This part closes a small drone's rotor hub from above and gives its two folding blades their pivots, 6.3 mm either side of the axis. Its neighbours, measured from the shaft's top end, are the shaft itself with an M1.2 thread 2.8 mm deep, a 4.7 mm boss round it that ends flush, a lower plate 2.5 mm below with 1.6 mm holes under the pivots, blade roots 2.3 mm thick with 3.2 mm holes that must stay free to swing, and an overhang of the body 1.9 mm above, under which the hub slides when the drone is folded. At 8,200 rpm each blade pulls outward with 10 N, the rotor lifts with up to 0.7 N, and 400,000 are needed a year.

Separate pivot pins would add eight small pieces to every drone, so the posts are moulded on in ABS. They are 3 mm thick and 2.5 mm long, and reach the lower plate. Screws from below clamp that plate to their ends, and the 2.3 mm blade roots keep 0.2 mm of play. With a 1.1 mm pilot hole, a post has 6.1 mm² to carry 10 N: 1.6 MPa in shear.

The plate is 19.2 x 6.6 mm and 1.6 mm thick, which leaves 0.3 mm under the overhang. Its upper rim has a 0.35 mm chamfer, so that it slides under. The pilot holes end inside the plate, closed on top.

In the middle, a 1.36 mm hole passes the M1.2 screw, and a counterbore of 2.4 x 0.7 mm sinks its head below the top. Shallow fields, 0.3 mm deep, leave narrow ribs on the upper face.

CAD program (build123d, mm):

```python
"""Hub top."""

import math
from build123d import *

DRAFT = 0.6  # degrees, where lean is given no other angle; the posts here are straight
SMALL = dict(d=1.4, pilot=1.1, clear=1.6, head=2.7, high=1.15, pocket=3.0, boss=3.0)  # arm, blade and board screws
SHORT_SCREW = 4
HUB_THREAD = 1.2
PIVOT_R = 6.3
HUB_WIDE = 6.6
HUB_BASE = 1.3
HUB_GAP = 2.5
HUB_TOP = 1.6
PIVOT_D = 3


def lean(height, angle=DRAFT):
    return abs(height) * math.tan(math.radians(angle))


def rounds(places, *steps, plane=Plane.XY):
    """Round bosses or holes through steps (level, diameter), one at each place."""
    with BuildPart() as one:
        with BuildSketch(Plane.XZ):
            Polygon((0, steps[0][0]), *[(d / 2, z) for z, d in steps], (0, steps[-1][0]), align=None)
        revolve(axis=Axis.Z)
    return [plane.location * Pos(*place) * one.part for place in places]


def pilots(places, screw, mouth, floor):
    """Pilot holes with a lead-in for thread-forming screws."""
    return rounds(places, (mouth, screw["pilot"] + 0.2), (mouth + math.copysign(0.2, floor - mouth), screw["pilot"]), (floor, screw["pilot"] - lean(floor - mouth, 0.8)))


PIVOTS = [(PIVOT_R, 0), (-PIVOT_R, 0)]

with BuildPart() as top:
    with BuildSketch():
        SlotCenterToCenter(2 * PIVOT_R, HUB_WIDE)
    extrude(amount=HUB_TOP)
    chamfer(top.edges().group_by(Axis.Z)[-1], 0.35)  # it slides under the body's overhang when the drone is folded
    with BuildSketch(Plane.XY.offset(HUB_TOP)):  # shallow fields between the ribs
        SlotCenterToCenter(2 * PIVOT_R, HUB_WIDE - 1.4)
        Rectangle(4 * PIVOT_R, 0.5, mode=Mode.SUBTRACT)
        with GridLocations(5.7, 0, 3, 1):
            Rectangle(0.5, HUB_WIDE, mode=Mode.SUBTRACT)
        Circle(1.8, mode=Mode.SUBTRACT)
    extrude(amount=-0.3, taper=35, mode=Mode.SUBTRACT)
    add(rounds(PIVOTS, (0, PIVOT_D), (0.2 - HUB_GAP, PIVOT_D), (-HUB_GAP, PIVOT_D - 0.3)))
    add(pilots(PIVOTS, SMALL, -HUB_GAP, SHORT_SCREW + 0.6 - HUB_BASE - HUB_GAP), mode=Mode.SUBTRACT)
    with Locations((0, 0, HUB_TOP)):
        CounterBoreHole(HUB_THREAD / 2 + 0.08, 1.2, 0.7)

result = top.part
```
